The cable harness of a robot arm loops round the elbow, and its upper end must be held clear of the elbow casting. You're designing the arm that holds it, 600 a year.

Coordinates are from the elbow axis, x forward and z up, in the plane of a machined boss on the casting's side. The boss covers x 104 to 157 and z 139 to 239, and can be tapped M6 where you like above z 155; a rubber bumper stands below the boss. The harness is 35 mm thick and sits in a bought saddle clamp centred at x 288, z 112. The clamp's seat is 21 mm outboard of the boss face. Its two M6 screws are 56 mm apart on a line 135° from x, and they go in from the outside, where no spanner reaches behind. Allow 100 N at the clamp in any direction.

One flat piece of sheet can do this if it steps outward on the way. I use 3 mm S235 with two opposite 15° bends, which lift the clamp's end by 18 mm; with the sheet's own 3 mm that makes the 21 asked for. Shallow bends keep the step stiff and easy to fold.

Four M6 screws hold the foot, at x 116 and 144 and z 166 and 226. The foot is 81 mm high. The arm then drops toward the clamp and is 40 mm wide at its narrowest.

A 100 N pull outward has a lever of 86 mm to that neck: 8,600 / (40 × 3² / 6) = 143 MPa. A slanting section is worse, from the lower corner where the drop begins, at x 184 and z 155, to the upper edge at x 212 and z 190. It is 45 mm wide and has a lever of 107 mm: 10,700 / (45 × 3² / 6) = 159 MPa. The softer DC01 usually yields near 200, but only 140 can be counted on, so it would miss by 19 MPa and a soft batch could stay bent. That is why the sheet is S235, which yields at 235 or more and leaves 76 MPa in hand.

Nobody can hold a nut behind the clamp, so two 8.7 mm holes take self-clinching M6 nuts. The sheet is bought pickled, as powder holds badly on mill scale, then laser-cut, bent, tumbled and powder coated.

The model, in FreeCAD:

```python
"""Harness bracket."""

import math

import FreeCAD as App
import Part
from FreeCAD import Vector

CLEAR = {3: 3.4, 4: 4.5, 5: 5.5, 6: 6.6, 8: 9, 10: 11, 12: 13.5, 16: 17.5, 20: 22}  # ISO 273
CLINCH_HOLE = 8.7  # for a self-clinching nut M6
K_FACTOR = 0.38  # all bends have an inner radius of one thickness


def ring(d, count, start=0.0, about=(0, 0)):
    """Spots evenly spaced on a bolt circle."""
    turns = [math.radians(start + 360 * k / count) for k in range(count)]
    return [(about[0] + d / 2 * math.cos(t), about[1] + d / 2 * math.sin(t)) for t in turns]


def grid(us, vs):
    return [(u, v) for u in us for v in vs]


def setback(thick, angle=90):
    """From a bend's line in the flat to the corner in which the undersides of its two legs meet."""
    turn = math.radians(abs(angle))
    return (2 if angle > 0 else 1) * thick * math.tan(turn / 2) - turn * (1 + K_FACTOR) * thick / 2


SADDLE_SCREWS = grid([0], (-28, 28))
HARNESS_BRACKET_SCREWS = grid((166, 226), (116, 144))
BRACKET_T = 3  # S235; DC01 could stay bent under the clamp's 100 N
REACH_X, REACH_OUT, REACH_ANGLE, REACH_SADDLE, REACH_TURN = 170, 18, 15, (288, 112), 45
REACH_RUN = REACH_OUT / math.sin(math.radians(REACH_ANGLE)) - setback(BRACKET_T, REACH_ANGLE) - setback(BRACKET_T, -REACH_ANGLE)
REACH_LINES = (REACH_X - setback(BRACKET_T, REACH_ANGLE), REACH_X - setback(BRACKET_T, REACH_ANGLE) + REACH_RUN)
REACH_BENDS = [((REACH_LINES[1], 170), (REACH_LINES[1], 115), -REACH_ANGLE), ((REACH_LINES[0], 236), (REACH_LINES[0], 155), REACH_ANGLE)]


def polygon(corners, thick, radius):
    """A plate with rounded corners."""
    points = [Vector(x, y, 0) for x, y in corners]
    plate = Part.Face(Part.makePolygon(points + points[:1])).extrude(Vector(0, 0, thick))
    return plate.makeFillet(radius, [e for e in plate.Edges if e.BoundBox.ZLength > thick / 2])


def drill(shape, d, spots, floor, top):
    return shape.cut([Part.makeCylinder(d / 2, top - floor, Vector(x, y, floor)) for x, y in spots])


def fold(sheet, thick, bends):
    """A sheet with its bends, the outermost first."""
    up = Vector(0, 0, thick)
    for start, end, angle in bends:
        origin = Vector(start[0], start[1], 0)
        line = Vector(end[0], end[1], 0) - origin
        across = Vector(0, 0, 1).cross(line).normalize()
        zone = math.radians(abs(angle)) * (1 + K_FACTOR) * thick
        corner = origin - across * (zone / 2)
        section = Part.Face(Part.makePolygon([corner, corner + up, corner + up + line, corner + line, corner]))
        strip = section.extrude(across * zone)
        beyond = origin + line * 0.5 + across * (zone / 2 + 0.1) + up * 0.5
        rest, flange = sorted(sheet.cut(strip).Solids, key=lambda solid: solid.isInside(beyond, 1e-6, False))
        hinge = corner + Vector(0, 0, 2 * thick if angle > 0 else -thick)
        axis = line * math.copysign(1, angle)
        knee = section.revolve(hinge, axis, abs(angle))
        flange = flange.translated(across * -zone).rotated(hinge, axis, abs(angle))
        sheet = rest.fuse([knee, flange])
    return sheet.removeSplitter()


def harness_bracket_flat():
    """x and y are the elbow housing's x and z."""
    tip = REACH_LINES[1] - setback(BRACKET_T, -REACH_ANGLE) + REACH_SADDLE[0] - REACH_X - REACH_OUT / math.tan(math.radians(REACH_ANGLE))
    near, far = REACH_LINES
    corners = [(106, 155), (near + 14, 155), (far - 14, 115), (far + 14, 115), (tip - 26, 76), (tip + 42, 76), (tip + 42, 170), (far - 14, 170), (near + 14, 236), (106, 236)]
    return drill(polygon(corners, BRACKET_T, 4), CLEAR[6], [(x, z) for z, x in HARNESS_BRACKET_SCREWS], 0, BRACKET_T)


flat = harness_bracket_flat()
part = fold(flat, BRACKET_T, REACH_BENDS)

# clinch nuts
nuts = ring(2 * SADDLE_SCREWS[1][1], 2, REACH_TURN + 90, REACH_SADDLE)
result = drill(part, CLINCH_HOLE, nuts, REACH_OUT - 3, REACH_OUT + BRACKET_T)
Part.show(result)
```
